We need the body that holds a 45 mm shaft's ball bearing on a welded frame. Take the bearing's centre as datum. The frame lies 54 mm below, with two M14 bolts 146 mm apart, 28 mm washers and 3 mm of adjustment each way along that line.

The bearing's outer ring is a sphere of 85 mm, 24 wide, with a 2 mm grease groove 6.3 in front of centre. A 3 mm pin, 6.3 behind centre and 11° below level on the right, reaches radius 43.2; it must stop the ring creeping round. The inner ring is 57 across with 1 mm chamfers and reaches 30.2 forward and 19 back. The bearing must tilt 1.5°, hold its angle, and be replaceable.

Loads: 5 kN in any direction across the shaft, 15 kN shocks downward, 0.8 kN thrust. Grease comes through an M6 × 1 nipple with 5.5 of thread. Outdoors, to 80 °C; 50,000 a year, cheaply.

One grey iron casting avoids a bolted cap. It is sand cast, parted across the shaft, then milled, turned and ground. A spherical seat of 84.99 mm, 22 wide, grips the ring by 0.01 and traps it behind a mouth of 82.1.

The bearing enters edgewise through two slots, 27 wide on a circle of 88, cast from the back to the middle plane, and swings upright. The right slot's roof is set out and down to clear the pin, and the slot's sides stop it. The slots are turned 15° away from the nipple port, which would otherwise crowd the right one.

A channel 4 wide, centred 6 in front, still overlaps the ring's groove at 2° of tilt. Bolt slots of 17 × 21 give 3.5 mm each way, and 35 mm flats keep the washers seated. The hollows beneath are smaller than the washers. The web between the feet stands 1.5 clear of the frame, so only the milled soles touch.

The model, in build123d:

```python
"""Housing. The casting with its pockets, loading slots, bolt slots, washer seats, spherical seat, grease channel and nipple port.

The origin lies on top of the welded frame, 54 below the bearing's centre; Z is up and the front is toward -Y.
"""

from math import cos, radians, sin, tan
from build123d import *

axis_z = 54
length, width = 190, 51
bolt_pitch, slot_l, slot_w = 146, 21, 17  # for M14 bolts
foot_x, foot_h, foot_corner = 41, 18, 4.5
pad_from, pad_x, pad_r = 46, 75, 19.5  # the raised pad round each slot
pad_z, pad_h, pad_slope = 16, 21.5, 25
washer_z, washer_seat_d = 21, 35  # the flat seat takes a washer of 28 anywhere along the slot
arch_r, arch_w, arch_lean, arch_draft = 52, 42, 3.5, 8  # its faces lean in toward the crown
leg_z, leg_r = 12, 10  # where the arch's flanks end in the feet
web_x, web_z, web_top, web_w, waist_w = 45, 1.5, 17, 39, 23  # the waisted web from foot to foot
draft_angle, edge_r = 1.5, 2
seam_w, seam_h = 2, 0.3  # the parting leaves a seam down the end of each foot
sphere_d, seat_w, seat_grip = 85, 22, 0.01  # the seat is K7, a little under the insert's sphere, and so holds its angle
recess_r, recess_draft = 43.5, 8
pocket_l, pocket_w, pocket_h = 26, 21, 15  # hollow under each slot, smaller than the washer, which so bears over solid iron
entry_d, entry_w, entry_r, entry_angle = 88, 27, 3, -15  # loading slots from the back to the parting, turned away from the port
pin_room = (1, 2.5)  # the right slot's roof is set out and down, into thick iron, so that as cast it clears the stop pin
channel_y, channel_w, channel_r = -6, 4, 43.5  # grease channel round the seat, over the outer ring's groove
port_d = 6
port_depth = 11
port_angle, port_y, port_r, port_face_d = 20, -3, 50, 12  # on the right shoulder; it opens into the channel's side
sphere_r = sphere_d / 2
seat_r = sphere_r - seat_grip / 2
shaft_plane = Plane((0, 0, axis_z), x_dir=(1, 0, 0), z_dir=(0, -1, 0))


def radial(angle, r, z):
    """A plane that looks away from the shaft, in the insert's frame."""
    return Plane((0, 0, z), x_dir=(0, 0, 1), z_dir=(cos(radians(angle)), sin(radians(angle)), 0)).offset(r)


def level(z, slope):
    """A plane at height z on the parting that falls toward the front by slope degrees."""
    return Plane((0, 0, z), z_dir=(0, -sin(radians(slope)), cos(radians(slope))))


def placed(plane):
    """A plane of the insert's frame, in the housing's."""
    return Plane(shaft_plane.location * plane.location)


port_plane = placed(radial(port_angle, port_r, -port_y))


def blend(a, b):
    """Two parts of the casting's quarter as one, with a fillet where they meet."""
    with BuildPart() as both:
        add(a)
        add(b)
        fillet([e for e in both.edges(Select.NEW) if min(e.center().X, -e.center().Y, e.center().Z) > 0.1], edge_r)
    return both.part


def make_blank(sole=Plane.XY):
    """The outside of the casting, drafted both ways from the parting plane y = 0."""
    with BuildPart() as arch:
        with BuildSketch(Plane.XZ) as outline:
            with Locations((0, axis_z)):
                Circle(arch_r)
                Rectangle(2 * arch_r, axis_z - leg_z, align=(Align.CENTER, Align.MAX))
            fillet(outline.vertices().sort_by_distance((0, leg_z))[:2], leg_r)
        extrude(amount=width / 2)
        draft(arch.faces().filter_by(Plane.XZ, reverse=True), Plane.XZ, arch_draft)
        split(bisect_by=Plane((0, -arch_w / 2, 0), z_dir=(0, 1, -tan(radians(arch_lean)))))
        fillet(arch.faces().sort_by(Axis.Y)[0].edges(), edge_r)
        split(bisect_by=Plane.YZ)
    with BuildPart() as web:
        with BuildSketch():
            with BuildLine():
                waist = ThreePointArc((-web_x, -web_w / 2), (0, -waist_w / 2), (web_x, -web_w / 2))
                Polyline(waist @ 1, (web_x, 0), (-web_x, 0), waist @ 0)
            make_face()
        extrude(amount=web_top)
        split(bisect_by=level(web_z, -arch_draft))
        fillet(web.edges().filter_by(GeomType.ELLIPSE), edge_r)
        split(bisect_by=Plane.YZ)
    with BuildPart() as foot:
        with BuildSketch(Plane.XZ):
            with Locations((foot_x, 0)):
                Rectangle(length / 2 - foot_x, 2 * foot_h, align=(Align.MIN, Align.CENTER))
        extrude(amount=width / 2, taper=draft_angle)
        fillet(foot.faces().sort_by(Axis.Y)[0].edges().filter_by(Axis.Z), foot_corner)
        fillet(foot.faces().sort_by(Axis.Z)[-1].edges().sort_by(Axis.Y)[:-1], edge_r)
        with BuildSketch():
            Polygon((length / 2 + seam_h, 0), (length / 2 - seam_h, 0), (length / 2 - seam_h, -seam_w), align=None)
        extrude(amount=foot_h - edge_r, both=True)
        split(bisect_by=sole)
    with BuildPart() as pad:
        with BuildSketch(Plane.XY.offset(pad_z)):
            SlotCenterPoint((foot_x, 0), (pad_x, 0), 2 * pad_r)
        extrude(amount=pad_h - pad_z + 1, taper=pad_slope)
        split(bisect_by=level(pad_h, draft_angle), keep=Keep.BOTTOM)
        split(bisect_by=Plane.XZ)
        split(bisect_by=Plane.YZ.offset(pad_from))
        fillet(pad.faces().sort_by(Axis.Z)[-1].edges().filter_by(GeomType.ELLIPSE), edge_r)
    with BuildPart() as recess:
        with BuildSketch(shaft_plane.offset(seat_w / 2)):
            Circle(recess_r)
        extrude(amount=(width - seat_w) / 2, taper=-recess_draft)
        fillet(recess.faces().sort_by(Axis.Y)[-1].edges(), edge_r)
    with BuildPart() as blank:
        add(blend(blend(arch.part, web.part), blend(foot.part, pad.part)))
        mirror(about=Plane.YZ)
        add(recess.part, mode=Mode.SUBTRACT)
        mirror(about=Plane.XZ)
    return blank.part


def make_pocket():
    """The hollow under the right foot."""
    with BuildPart() as pocket:
        with BuildSketch():
            with Locations((bolt_pitch / 2, 0)):
                SlotOverall(pocket_l, pocket_w)
        extrude(amount=pocket_h, taper=draft_angle)
        fillet(pocket.faces().sort_by(Axis.Z)[-1].edges(), edge_r / 2)
    return pocket.part


def make_entry():
    """Both loading slots, through which the insert goes in edgewise."""
    with BuildPart() as entry:
        with BuildSketch(placed(Plane.XY.rotated((0, 0, entry_angle))).reverse()) as outline:
            with Locations((0, 0), pin_room):
                Circle(entry_d / 2)
            Rectangle(2 * entry_d, entry_w, mode=Mode.INTERSECT)
            fillet(outline.vertices().filter_by(lambda v: abs(v.Y) > entry_w / 4), entry_r)
        extrude(amount=arch_w / 2, taper=-draft_angle)
        fillet(entry.faces().sort_by(Axis.Y)[0].edges(), edge_r)
    return entry.part


with BuildPart() as housing:
    add(make_blank())
    add([make_pocket(), make_pocket().rotate(Axis.Z, 180), make_entry()], mode=Mode.SUBTRACT)
    with BuildSketch():
        with GridLocations(bolt_pitch, 0, 2, 1):
            SlotOverall(slot_l, slot_w)
    extrude(amount=2 * pad_h, mode=Mode.SUBTRACT)
    with BuildSketch(Plane.XY.offset(washer_z)):
        with GridLocations(bolt_pitch, 0, 2, 1):
            Circle(washer_seat_d / 2)
    extrude(amount=pad_h, mode=Mode.SUBTRACT)
    with BuildSketch(Plane.YZ):
        with Locations((0, axis_z)):
            Circle(seat_r)
            Rectangle(seat_w + 2, sphere_r, align=(Align.CENTER, Align.MIN), mode=Mode.INTERSECT)
        with Locations((channel_y, axis_z)):
            Rectangle(channel_w, channel_r, align=(Align.CENTER, Align.MIN))
    revolve(axis=Axis(shaft_plane.origin, (0, 1, 0)), mode=Mode.SUBTRACT)
    with Locations(port_plane):
        Cylinder(port_face_d / 2, arch_r - port_r + 1, align=(Align.CENTER, Align.CENTER, Align.MIN), mode=Mode.SUBTRACT)
        Hole(port_d / 2, port_depth)

result = housing.part
```
